The rear end of a foam cutter's hot wire needs a post that holds it and feeds it current. Users replace the wire often, with a hex key.

The post sits in the underside of an insulating ABS cap, in a floor 12 mm thick that can be bored to suit. Its axis is 5 mm from the cap's nearest edge. Measured down from that underside, the wire's centre must lie at 2.6 mm.

An M3 x 6 screw clamps, in this order, a solder tag 0.3 mm thick, the 0.2 mm wire and a washer of 7 x 0.5 mm. The wire pulls sideways with 5.1 N and carries 1.6 A. It runs at up to 500 °C. The post must not turn when the screw is tightened. Quantity: 100 a year.

Brass carries the current, takes solder-tag contact well, and turns quickly from bar. One small turned post does everything.

Its flange is 8 mm wide, so the 7 mm washer bears fully on it, and it stays 1 mm inside the cap's edge. Its height of 2.2 mm sets the wire's level: with the 0.3 mm tag and half of the wire it makes 2.6 mm.

The shank is 5 mm wide and 7 mm long, and ends 5 mm below the top of the cap's floor. It is knurled and pressed into a hole 0.08 mm smaller, so the plastic grips it when the screw is turned. A 0.4 mm chamfer starts it straight.

The M3 thread runs right through the post's 9.2 mm. Tag, wire and washer take 1 mm of the screw, so 5 mm engage. That is ten turns, enough for many wire changes.

The part in build123d (millimetres):

```python
"""Wire terminal. Its knurled shank is pressed into the cap; the screw clamps wire and tag on its flange.

The knurl is not drawn: the shank is a smooth cylinder of the size over the knurl.
"""

from build123d import *

LOW = (Align.CENTER, Align.CENTER, Align.MIN)
HIGH = (Align.CENTER, Align.CENTER, Align.MAX)
LEAD_IN = 0.4
TERMINAL_D = 5
TERMINAL_L = 7
TERMINAL_FLANGE = (8, 2.2)

with BuildPart() as terminal:
    Cylinder(TERMINAL_D / 2, TERMINAL_L, align=LOW)
    chamfer(terminal.edges().group_by(Axis.Z)[-1], LEAD_IN)
    Cylinder(TERMINAL_FLANGE[0] / 2, TERMINAL_FLANGE[1], align=HIGH)
    Hole(3 / 2)

result = terminal.part
```
